A farm vehicle's alternator drives a second machine from its rear shaft end through a flexible coupling. The part joins shaft and coupling. Heights count rearward from the face of the spacer it sits against.

- Shaft: 12.95 mm across with two flats 10.45 mm apart, up to a shoulder at 5 mm. The last 0.5 mm is chamfered. An M10 thread follows and ends at 17.5 mm.
- A lock washer 2.2 mm thick and a nut 8.4 mm high go on that thread and must clamp the part against the spacer, which is 20 mm across.
- Coupling: four M6 screws on a 51 mm circle, entering from the rear. Its centre is open and clears the nut.
- Load: 5 N m, torque only, at up to 4,500 rpm.
- The battery terminal's nut begins 39 mm from the shaft axis and must stay within reach.
- Spray and dust; 20,000 a year.

Two thicknesses bound this part. Below 5 mm the nut would seat on the shaft's shoulder and clamp nothing. Above 6.9 mm the nut would overhang the thread. At 6 mm it stands 1 mm proud of the shoulder and gives the M6 threads a full diameter of length.

It is turned from mild steel, then broached, tapped and zinc-plated against spray. The bore is 13 mm with flats 10.5 mm apart, 0.05 mm over the shaft. Torque presses on one half of each flat, 3.8 mm wide and 4.5 mm long. The two forces act about 5.1 mm apart, so 5,000 / 5.1 = 980 N, or 57 MPa on average. S235 bears that.

The rim is 63 mm across, which leaves 3 mm outside the threads and keeps well inside the battery nut. The front half of the edge is bevelled to 59 mm. Only 1 mm remains beside the threads at that face, and this is the part's weak spot.

The part in FreeCAD (millimetres):

```python
"""Flange. z points rearward, and its zero lies 3 mm behind the spacer's face."""

from math import cos, radians, sin

import FreeCAD as App
import Part
from FreeCAD import Vector

FLANGE_D = 63
FLANGE_T = 3
FLANGE_PCD = 51
FLANGE_BACK_R, FLANGE_BACK_H = 29.5, 3  # the bevelled front half, toward the spacer: it adds length for the M6 threads and holds the seat
FLANGE_BORE = 13
FLANGE_BORE_AF = 10.5


def polar(radius, angle):
    return radius * cos(radians(angle)), radius * sin(radians(angle))


def revolved(corners):
    """A solid about z through (r, z)."""
    points = [Vector(r, 0, z) for r, z in corners]
    face = Part.Face(Part.makePolygon(points + points[:1]))
    return face.revolve(Vector(0, 0, 0), Vector(0, 0, 1), 360)


FLANGE_HOLES = [polar(FLANGE_PCD / 2, a) for a in range(0, 360, 90)]

height = FLANGE_BACK_H + FLANGE_T

flange = revolved([(0, -FLANGE_BACK_H), (FLANGE_BACK_R, -FLANGE_BACK_H), (FLANGE_D / 2, 0), (FLANGE_D / 2, FLANGE_T), (0, FLANGE_T)])

bore = Part.makeCylinder(FLANGE_BORE / 2, height + 2, Vector(0, 0, -FLANGE_BACK_H - 1))
flats = Part.makeBox(FLANGE_D, FLANGE_BORE_AF, height + 4, Vector(-FLANGE_D / 2, -FLANGE_BORE_AF / 2, -FLANGE_BACK_H - 2))
flange = flange.cut(bore.common(flats))

for x, y in FLANGE_HOLES:
    flange = flange.cut(Part.makeCylinder(6 / 2, height + 2, Vector(x, y, -FLANGE_BACK_H - 1)))  # M6

result = flange.removeSplitter()
Part.show(result)
```
